- Left chassis wall of a self-driving carpet cleaner. Positions are y/z in mm: y rearward from the front, z up from the floor. Outer face at x = 238.
- Stands on the base at z 115, y 100 to 125; behind that, up to the base's end at y 358, the battery passes out. Ends of 30 mm square beams: 510/311, 598/382, 775/861.
- M5 screws from outside hold shelves, rack and strap: 160, 350, 540/384; 240, 450, 700/606; 113/470; 113/660; 590/842.
- M4 screws from outside hold covers: 120/752, 553/696, 553/416, 553/142, 735/287, 791/609, 791/287, 113/340, 113/785; hinges: 529/612, 417 and 113, each ±8. Gas spring, from inside: 790/715.
- Passing out sideways: battery, y 130–358, z 115–364; dust bin, y 324.5–506, z 400–588. Filling spout: y 135–195, up to z 650.
- Speaker 406/345; 19 mm button 460/345.
- Welded to the inside: two gland brackets, 28 mm wide and 4 thick, at 645/402 and 765/402.
- The door's latch, at 147/416, grips behind the front post at y 113–125, z 407–425; the door's bumpers meet the post at 113/200 and 113/560.
- Clear a 150 mm wheel at 437/75, and a belt cover rising to z 253 at y 630–700.
- Loads: 275 N from the upper shelf, 80 N from the lower shelf, 500 N from the middle beam.
- 300 a year.

Everything meets this wall in one plane, so it is a flat plate: S235, 4 mm, laser-cut, then tapped in a jig. An M4 thread gets 4 / 0.7 = 5.7 turns in it, so the covers need no nuts. The M5 screws pass through 5.5 mm holes.

The openings follow what passes through them. The battery's runs down through the lower edge, so the battery slides in over the base with 5 mm at each side and 4 above. The dust bin's sill lies at z 398, 2 mm under the bin, with 4 mm behind it and 3 above. Its front part rises to z 660 for the spout.

Between the two openings stays a 30 mm strip, with two of the lower shelf's screws near its middle. The front post is 25 mm wide, or 19.5 beside a screw hole; even all 855 N on it gives 855 / (19.5 × 4) = 11 MPa.

The lower edge steps up to z 156 over the wheel, 6 mm clear, and to z 275 over the belt cover. Further windows take out weight where nothing is fixed.

CAD program (CadQuery, mm):

```python
"""Left frame. Open behind the door: for the battery below, and above for the dust bin, which slides out, and for a can's spout at the detergent tank's neck."""

import cadquery as cq

SIDES = (1, -1)
CLEAR = {3: 3.4, 4: 4.5, 5: 5.5, 6: 6.6, 8: 9}  # clearance holes for screws
FRONT_SEAM = 100
REAR_HEM = 268
BUTTON_HOLE = 19
STRUT_FOOT = (790, 715)
LEFT_SCREWS = [(120, 752), (553, 696), (553, 416), (553, 142), (735, 287)]
REAR_SCREWS = [(791, 609), (791, 287)]
DOOR_Y = 519
DOOR_HINGE_Z = (612, 417, 113)
GRILLE_AT = (406, 345)
FRAME_IN, FRAME_OUT, FRAME_END, FRAME_ARCH = 234, 238, 805, 572
KEEL_Y, KEEL_Z = (710, 745, 780), (222, 238)  # the foot of each side that hangs below the rear overhang; its front clears the raised belt cover
BASE_Z = (110, 115)
BASE_STEP = 358
BEAM, BEAMS = (30, 2), [(510, 311), (598, 382), (775, 861)]  # square tube, wall; y and z of the three
LOW_SHELF = 400
HIGH_SHELF = 622
SHELF_SCREWS = {LOW_SHELF: (160, 350, 540), HIGH_SHELF: (240, 450, 700)}
POST_Y = 113
LUG_Z = (340, 785)
RACK_SCREW_Z = (470, 660)
DOOR_HINGE_PITCH = 16
DOOR_HINGE_REACH = 10
PUSH_BUTTON_AT, SERVICE_WINDOW, FILLER_WINDOW = (460, 345), (125, 510, 591), (205, 660)  # behind the door: y and z; front, rear and top; rear and top
WHEEL_D = 150
STRAP_Y = 590
STRAP_Z = 842
BATTERY_TOP = 364


def outline(corners):
    """A sketch through corners (u, v) or (u, v, radius)."""
    points = [c[:2] for c in corners]
    sketch = cq.Sketch().polygon(points + points[:1])
    for u, v, r in [c for c in corners if len(c) > 2]:
        sketch = sketch.reset().vertices(cq.selectors.NearestToPointSelector((u, v, 0))).fillet(r)
    return sketch.reset()


def window(u, v, r):
    """A sketch of a rectangle from u[0] to u[1] and v[0] to v[1], with round corners."""
    return (
        cq.Sketch()
        .push([(sum(u) / 2, sum(v) / 2)])
        .rect(abs(u[1] - u[0]), abs(v[1] - v[0]))
        .reset()
        .vertices()
        .fillet(r)
        .reset()
    )


def across(x):
    """The plane at x, with y and z as its axes."""
    return cq.Workplane("YZ", origin=(x, 0, 0))


def holes(places, d):
    return across(FRAME_IN).pushPoints(places).circle(d / 2).extrude(thick)


SHELF_FIXINGS = [(y, top - 16) for top in SHELF_SCREWS for y in SHELF_SCREWS[top]]
RACK_FIXINGS = [(POST_Y, z) for z in RACK_SCREW_Z]
FRAME_SCREWS = SHELF_FIXINGS + RACK_FIXINGS + [(STRAP_Y, STRAP_Z)]
SHELL_LUGS = [(POST_Y, z) for z in LUG_Z]
DOOR_HINGE_SCREWS = [(DOOR_Y + DOOR_HINGE_REACH, z + s * DOOR_HINGE_PITCH / 2) for z in DOOR_HINGE_Z for s in SIDES]

# A side of the frame, with M4 threads for covers, hinges and gas spring, and clearance holes for the M5 screws.
thick, frame_top = FRAME_OUT - FRAME_IN, BEAMS[2][1] + BEAM[0] / 2
arch, overhang = WHEEL_D + 6, REAR_HEM + 7
(front, rear, top), (step, high), sill = SERVICE_WINDOW, FILLER_WINDOW, LOW_SHELF - 2

frame = across(FRAME_IN).placeSketch(outline([
    (FRONT_SEAM, BASE_Z[1]), (BASE_STEP, BASE_Z[1]), (BASE_STEP, arch, 5), (DOOR_Y, arch, 5), (DOOR_Y, 90, 5), (FRAME_ARCH, 90, 5),
    (FRAME_ARCH, overhang, 60), (KEEL_Y[0], overhang, 5), (KEEL_Y[0], KEEL_Z[0], 3), (KEEL_Y[2], KEEL_Z[0], 2), (KEEL_Y[2], KEEL_Z[1]),
    (KEEL_Y[1], REAR_HEM), (KEEL_Y[1], overhang), (FRAME_END, overhang, 3), (FRAME_END, frame_top, 5), (560, frame_top), (FRONT_SEAM, 802, 3),
])).extrude(thick)

for y, z, r in [
    ((front, BASE_STEP + 5), (100, BATTERY_TOP + 4), 8),
    ((step + 45, 430), (640, 795), 25),
    ((420, 490), (170, 280), 12),
    ((570, 626), (322, 360), 12),
    ((580, 775), (416, 590), 25),
    ((660, 775), (300, 390), 20),
    ((585, 765), (630, 830), 25),
]:
    frame = frame.cut(across(FRAME_IN).placeSketch(window(y, z, r)).extrude(thick))

frame = frame.cut(holes(LEFT_SCREWS + REAR_SCREWS + SHELL_LUGS + [STRUT_FOOT] + DOOR_HINGE_SCREWS, 4))
frame = frame.cut(holes(FRAME_SCREWS, CLEAR[5]))

service = outline([(front, sill, 15), (rear, sill, 15), (rear, top, 15), (step, top, 10), (step, high, 15), (front, high, 15)])
frame = frame.cut(across(FRAME_IN).placeSketch(service).extrude(thick))
for at, d in ((GRILLE_AT, 24), (PUSH_BUTTON_AT, BUTTON_HOLE + 0.3)):
    frame = frame.cut(holes([at], d))

result = frame
```
